Design the part that holds two gearmotors, a battery and two sprung glides on a small robot's base plate. Datum: plate top at robot centre, x along the axle, rear +y.

- Motors: axis z 9, gearbox faces at x ±57.5; gearbox 15.5 diameter × 11, can 18.6 long with flats 12 apart.
- Each wheel's 21 mm cup surrounds the gearbox, |x| 50 to 59.5.
- Clamp plates with 2 mm foam cross the cans at x ±40, with 2.9 mm screws at y ±11.6. Screws through the base plate come up at the same places.
- Locating holes, 3.4 mm: (±21, 0).
- Pack 24 × 38 × 12, y -22.5 to 15.5, changed from the rear without tools.
- Glides at (±21, 37.5): 7 mm collar 1 mm thick, 3.2 mm lift; springs 3.2 mm outside, 2.8 inside.
- Sensor pins end at z 14.2 above the pack's front.
- Stall torque 70 mN m; clamp force 35 N.
- 600 a year for three years, low tooling cost.

One moulding replaces brackets, battery holder and spring guides. I choose glass-filled nylon for stiff 1.6 mm walls, and a two-plate mould without slides to hold the tooling cost down. Walls have 1° draft, and faces where the mould halves shut on each other lean 4°. The last rib's outer face and both faces of the gearbox lip, up to 6 mm high, would scrape along the mould if they stood upright, so they lean 1° too, at most 0.1 mm over their height. So do the edges of the roof tongue and of the rails' feet, the sides of the catches and the locating pegs. The gearbox's room widens upward and the space under its trough widens downward, so the last rib's outer face leans one way above the trough's wall and the other way below it.

Each can rests on three 100° vee ribs, touching only their flanks. The last rib and a lip inside the wheel's cup enclose the gearbox with 0.3 mm of play at the trough's floor and 0.5 mm at its rim. Bosses 16.3 mm high stop the clamp plate, so the foam is squeezed by 0.7 mm and no plastic stays bent. Screws enter each boss from both ends.

The pack slides into a 25.2 × 12.8 mm tunnel, led by rails flared at 9°. A roof tongue drops two catches 0.8 mm behind it. Over 25 mm of length the strain is 1.5 × 1.6 × 0.8/25² = 0.3 %. The roof steps down to 13.9 mm under the sensor pins.

Guides of 7.6 mm bore stop the glides after 3.2 mm, and a small spigot centres each spring.

The model, in CadQuery:

```python
"""Drive frame. One piece holds both motors in line and the pack in a tunnel between them; the origin lies on the lower deck's top."""

from math import radians, sin, tan
import cadquery as cq

DECK_T = 3
GROUND_GAP = 4.5  # the tail clears a rise of 4 degrees in the floor
LOWER_TOP = GROUND_GAP + DECK_T
TYRE_D = 33
AXLE_Z = TYRE_D / 2
GEARBOX_X = 57.5  # its front face
MOTOR_D = 15.5
GEARBOX_L = 11
CAN_FLATS = 12
SHOULDER_X = GEARBOX_X - GEARBOX_L  # where the round gearbox stands out over the can's flats
SADDLE_SCREW = (40, 11.6)
SADDLE_FOAM_T, SADDLE_SQUEEZE = 2, 0.7  # the saddle lands on its bosses; the foam then presses the can into its vee with 35 N
ST_D = 2.9
ST_PILOT = 2.3
BATTERY_SIZE = (24, 38, 12)
BATTERY_Y = -3.5
BATTERY_NOSE, BATTERY_TAIL = BATTERY_Y - BATTERY_SIZE[1] / 2, BATTERY_Y + BATTERY_SIZE[1] / 2
GLIDE_AT = (21, 37.5)
GLIDE_TRAVEL = 3.2
GLIDE_COLLAR_D = 7
GLIDE_COLLAR_T = 1
WALL, RIB, DRAFT, FRAME_R, FRAME_PLAY, LEAD_IN = 1.6, 1.2, 1, 0.6, 0.3, 0.5
ROOT_R, TIGHT_R = WALL / 2, WALL / 4  # where walls meet; the smaller where a gearbox or a glide lies in the corner
SHUT_OFF = 4  # the lean of the tunnel's mouth, and of all faces where the mould's halves shut on each other
CAN_Z, CAN_ROOM = AXLE_Z - LOWER_TOP, MOTOR_D / 2 + FRAME_PLAY
CHANNEL_H, CHANNEL_END = 6, SHOULDER_X - FRAME_PLAY / 2
VEE_XS, VEE_ANGLE = (30, SADDLE_SCREW[0], CHANNEL_END - RIB / 2), 100
VEE_FLOOR = CAN_Z - CAN_FLATS / 2 - FRAME_PLAY  # the can clears it, and lies on the flanks alone
NOSE_WALL, NOSE_LIP_T, NOSE_LIP_D = 1.4, 1.2, 11  # a trough reaches into the hub's cup; its lip and the last rib shut the gearbox in
NOSE_LIP_X = GEARBOX_X + FRAME_PLAY / 2
BOSS_D, BOSS_H = 6.4, CAN_Z + CAN_FLATS / 2 + SADDLE_FOAM_T - SADDLE_SQUEEZE
PEG_X, PEG_D, PEG_L = 21, 3.1, 2.5
BAY_X, BAY_H = BATTERY_SIZE[0] / 2 + 0.6, BATTERY_SIZE[2] + 0.8  # room for the pack to swell
BAY_NOSE = BATTERY_NOSE - BATTERY_SIZE[2] * tan(radians(DRAFT))
BAY_FRONT_T, BAY_STEP_L, BAY_STEP_T = 1.3, 5.5, 1.1  # the roof is thinner where it shields the pack from the nose sensor's pins
TONGUE_W, TONGUE_L, TONGUE_SLIT = 16, 24, 1  # a tongue of the roof drops two catches behind the pack: 6 N to push it in, 10 N to pull it out
CATCH_W, CATCH_DEPTH, CATCH_LAND, CATCH_RAMP, CATCH_R = 2, 0.8, 1, 4, 0.8
CATCH_HEEL = BATTERY_TAIL + FRAME_PLAY / 2 + CATCH_DEPTH
CATCH_TOE = CATCH_HEEL + CATCH_LAND + CATCH_RAMP  # the tongue ends here
RAIL_FLARE, RAIL_FOOT_X = 9, 20  # the flared rails centre a pack that comes 4 mm aside
GUIDE_H, GUIDE_BORE = GLIDE_COLLAR_T + GLIDE_TRAVEL, GLIDE_COLLAR_D + 2 * FRAME_PLAY
RAIL_H, MOUTH_Y = GUIDE_H + WALL, BATTERY_TAIL - 1  # the tunnel's mouth rises from the rails' top
SPIGOT_D, SPIGOT_L = 2.4, 1.5
SIDES = (1, -1)  # left, right


def pair(x, y):
    return [(side * x, y) for side in SIDES]


def along_axle(section, start, stop, top):
    """A section drawn out along x, from the deck up to a height; its ends lean apart upward, so that the mould lets go inside the trough and under it."""
    run = top * tan(radians(DRAFT))
    ends = (
        cq.Workplane("XZ", origin=(0, MOTOR_D, 0))
        .polyline([(start, 0), (stop, 0), (stop + run, top), (start - run, top)])
        .close()
        .extrude(2 * MOTOR_D)
    )
    return section.extrude(2 * GEARBOX_X).intersect(ends)


def cradle():
    """The left motor's seat: a channel with vee ribs under the can, a trough with a lip round the gearbox, and two bosses for the saddle."""
    half, lean = radians(VEE_ANGLE / 2), tan(radians(DRAFT))
    apex, outside = CAN_Z - MOTOR_D / 2 / sin(half), CAN_ROOM + WALL
    vee = [((z - apex) * tan(half), z) for z in (VEE_FLOOR, CAN_Z)]
    bosses = [(SADDLE_SCREW[0], side * SADDLE_SCREW[1]) for side in SIDES]
    starts = [BAY_X + WALL - lean * CHANNEL_H, *(x + RIB / 2 for x in VEE_XS)]
    above = CHANNEL_H + WALL
    lip_foot = NOSE_LIP_X + NOSE_LIP_T - lean * CHANNEL_H  # the lip leans out to its full reach at the top

    def bar(points):
        return cq.Workplane("YZ").polyline(points).close()

    def rod(radius):
        return cq.Workplane("YZ").moveTo(0, CAN_Z).circle(radius)

    channel = along_axle(
        bar([(outside, 0), (outside - lean * CHANNEL_H, CHANNEL_H), (lean * CHANNEL_H - outside, CHANNEL_H), (-outside, 0)]),
        BAY_X, CHANNEL_END, CHANNEL_H,
    )
    trough = along_axle(rod(CAN_ROOM + NOSE_WALL), VEE_XS[-1], lip_foot, CHANNEL_H)
    can_room = along_axle(bar([*vee, *[(-y, z) for y, z in reversed(vee)]]), 0, CHANNEL_END, above)
    lip_bore = along_axle(rod(NOSE_LIP_D / 2), GEARBOX_X, GEARBOX_X + GEARBOX_L, above)
    gearbox = along_axle(rod(CAN_ROOM), CHANNEL_END, NOSE_LIP_X, above)
    gearbox_room = gearbox.faces(">X").edges("<Z").fillet(TIGHT_R)

    seat = channel
    for start, rib in zip(starts, VEE_XS):
        pocket = (
            cq.Workplane("YX", origin=(start, 0, CHANNEL_H))
            .rect(2 * CAN_ROOM, rib - RIB / 2 - start, centered=(True, False))
            .extrude(CHANNEL_H - WALL, taper=DRAFT)
            .edges("not >Z")
            .fillet(FRAME_R)
        )
        seat = seat.cut(pocket)
    seat = seat.union(trough).cut(can_room).cut(gearbox_room).cut(lip_bore)

    boss = cq.Solid.makeCone(BOSS_D / 2, BOSS_D / 2 - lean * BOSS_H, BOSS_H)
    seat = seat.union(cq.Workplane("XY").pushPoints(bosses).eachpoint(lambda loc: boss.moved(loc)))

    def is_boss_root(edge):
        box, middle = edge.BoundingBox(), edge.Center()
        upright = box.zlen > CHANNEL_H / 2 and box.zmax < CHANNEL_H + LEAD_IN
        return upright and abs(middle.x - SADDLE_SCREW[0]) < BOSS_D / 2 and abs(middle.y) > CAN_ROOM + WALL / 2

    seat = seat.edges().filter(is_boss_root).fillet(ROOT_R)
    seat = (
        seat.copyWorkplane(cq.Workplane("XY", origin=(0, 0, BOSS_H)))
        .pushPoints(bosses)
        .cskHole(ST_PILOT, ST_D, 90, BOSS_H)
    )
    seat = (
        seat.copyWorkplane(cq.Workplane("YX"))
        .pushPoints([(y, x) for x, y in bosses])
        .cskHole(ST_PILOT, ST_D, 90, BOSS_H)
    )
    peg = cq.Solid.makeCone(PEG_D / 2 - lean * PEG_L, PEG_D / 2, PEG_L, cq.Vector(PEG_X, 0, -PEG_L))
    return seat.union(cq.Workplane(obj=peg).edges("<Z").chamfer(LEAD_IN))


def flare_x(y):
    return BAY_X + (y - BATTERY_TAIL) * tan(radians(RAIL_FLARE))


def rail():
    """The left rail, with its foot and the glide's guide at its end."""
    start, end = BATTERY_TAIL - WALL, GLIDE_AT[1]
    arm = (
        cq.Workplane("XY")
        .polyline([(BAY_X - WALL, start), (flare_x(start) + WALL, start), (flare_x(end) + WALL, end), (BAY_X - WALL, end)])
        .close()
        .extrude(RAIL_H, taper=DRAFT)
    )
    foot = (
        cq.Workplane("XY", origin=(BAY_X, CAN_ROOM + WALL / 2, 0))
        .rect(RAIL_FOOT_X - BAY_X, end - CAN_ROOM - WALL / 2, centered=False)
        .extrude(WALL, taper=DRAFT)
    )
    guide = cq.Workplane("XY").moveTo(*GLIDE_AT).circle(GUIDE_BORE / 2 + WALL).extrude(RAIL_H, taper=DRAFT)
    bore = (
        cq.Workplane("XY")
        .moveTo(*GLIDE_AT)
        .circle(GUIDE_BORE / 2)
        .extrude(GUIDE_H, taper=DRAFT)
        .edges(">Z")
        .fillet(TIGHT_R)
    )
    spigot = cq.Solid.makeCone(SPIGOT_D / 2 - LEAD_IN, SPIGOT_D / 2, SPIGOT_L, cq.Vector(*GLIDE_AT, GUIDE_H - SPIGOT_L))
    return arm.union(foot).union(guide).cut(bore).union(cq.Workplane(obj=spigot))


def pack_way():
    """The room that the pack slides through, flared behind the tunnel."""
    end = GLIDE_AT[1] + GUIDE_BORE

    def stretch(first, last, wide):
        return (
            cq.Workplane("XY")
            .polyline([(wide(first), first), (wide(last), last), (-wide(last), last), (-wide(first), first)])
            .close()
            .extrude(BAY_H, taper=DRAFT)
        )

    way = stretch(BAY_NOSE, BATTERY_TAIL + WALL, lambda y: BAY_X).union(stretch(0, end, flare_x))
    return way.edges(">Z").add(way.faces("<Y").edges("<X or >X")).fillet(FRAME_R)


def mouth_room():
    """What lies open above the rails, behind the tunnel's leaning mouth."""
    end, rise = GLIDE_AT[1] + 2 * GUIDE_BORE, BAY_H
    return (
        cq.Workplane("YZ", origin=(-RAIL_FOOT_X, 0, 0))
        .polyline([(MOUTH_Y, RAIL_H), (end, RAIL_H), (end, RAIL_H + rise), (MOUTH_Y - rise * tan(radians(SHUT_OFF)), RAIL_H + rise)])
        .close()
        .extrude(2 * RAIL_FOOT_X)
        .edges(cq.selectors.NearestToPointSelector((0, MOUTH_Y, RAIL_H)))
        .fillet(ROOT_R)
    )


def tunnel():
    """The tunnel's outside, its roof stepped down at the front."""
    front = BAY_NOSE - BAY_FRONT_T
    hood = (
        cq.Workplane("XY", origin=(0, front, 0))
        .rect(2 * (BAY_X + WALL), BATTERY_TAIL + WALL - front, centered=(True, False))
        .extrude(BAY_H + WALL, taper=DRAFT)
        .edges()
        .filter(lambda e: e.Center().z > 0.1 and e.Center().y < BATTERY_TAIL)
        .fillet(FRAME_R + WALL)
    )
    step = (
        cq.Workplane("YZ", origin=(-RAIL_FOOT_X, front, BAY_H + BAY_STEP_T + WALL))
        .rect(2 * BAY_STEP_L, 2 * WALL)
        .extrude(2 * RAIL_FOOT_X)
        .edges("|X")
        .fillet(ROOT_R)
    )
    return hood.cut(step)


def is_root(edge):
    """Where the channels meet the tunnel, the rails their guides, and the rails' feet the walls round them."""
    box, (x, y, z) = edge.BoundingBox(), edge.positionAt(0.5).toTuple()
    beside = BAY_X + WALL / 2 < abs(x) < RAIL_FOOT_X - 0.1
    upright = box.zlen > WALL and (abs(abs(y) - CAN_ROOM - WALL) < 0.2 or (BATTERY_TAIL + WALL < y < GLIDE_AT[1] and z > WALL))
    on_foot = box.zlen < 0.01 and abs(z - WALL) < 0.01 and y > CAN_ROOM
    return beside and (upright or on_foot)


tip = BATTERY_SIZE[2] - CATCH_DEPTH
root = CATCH_HEEL - (BAY_H - tip)
catch = (
    cq.Workplane("YZ", origin=(-CATCH_W, 0, 0))
    .polyline([(root, BAY_H), (CATCH_HEEL, tip), (CATCH_HEEL + CATCH_LAND, tip), (CATCH_TOE, BAY_H)])
    .close()
    .extrude(2 * CATCH_W)
    .edges("|X and <Z")
    .fillet(CATCH_R)
)
catch = catch.intersect(
    cq.Workplane("YX", origin=(0, 0, BAY_H)).rect(3 * CATCH_TOE, CATCH_W).extrude(2 * WALL, taper=DRAFT)
)  # its sides lean in downward

frame = cradle().union(rail()).mirror("YZ", union=True)
frame = frame.union(tunnel()).cut(pack_way()).cut(mouth_room())
frame = frame.edges().filter(is_root).fillet(ROOT_R)
frame = frame.union(
    cq.Workplane("XY", origin=(0, 0, BAY_H))
    .rect(TONGUE_W + TONGUE_SLIT, CATCH_TOE, centered=(True, False))  # the slits cut it to its width
    .extrude(WALL, taper=DRAFT)
)
more = 2 * WALL * tan(radians(DRAFT))  # the slits widen upward
for x, y in pair((TONGUE_W + TONGUE_SLIT) / 2, BATTERY_TAIL):
    slit = (
        cq.Workplane("XY", origin=(x, y, BAY_H))
        .slot2D(2 * TONGUE_L, TONGUE_SLIT, 90)
        .workplane(offset=WALL)
        .slot2D(2 * TONGUE_L + more, TONGUE_SLIT + more, 90)
        .loft()
    )
    frame = frame.cut(slit)
for x, y in pair((TONGUE_W - CATCH_W) / 2, 0):
    frame = frame.union(catch.translate((x, y, 0)))

result = frame
```
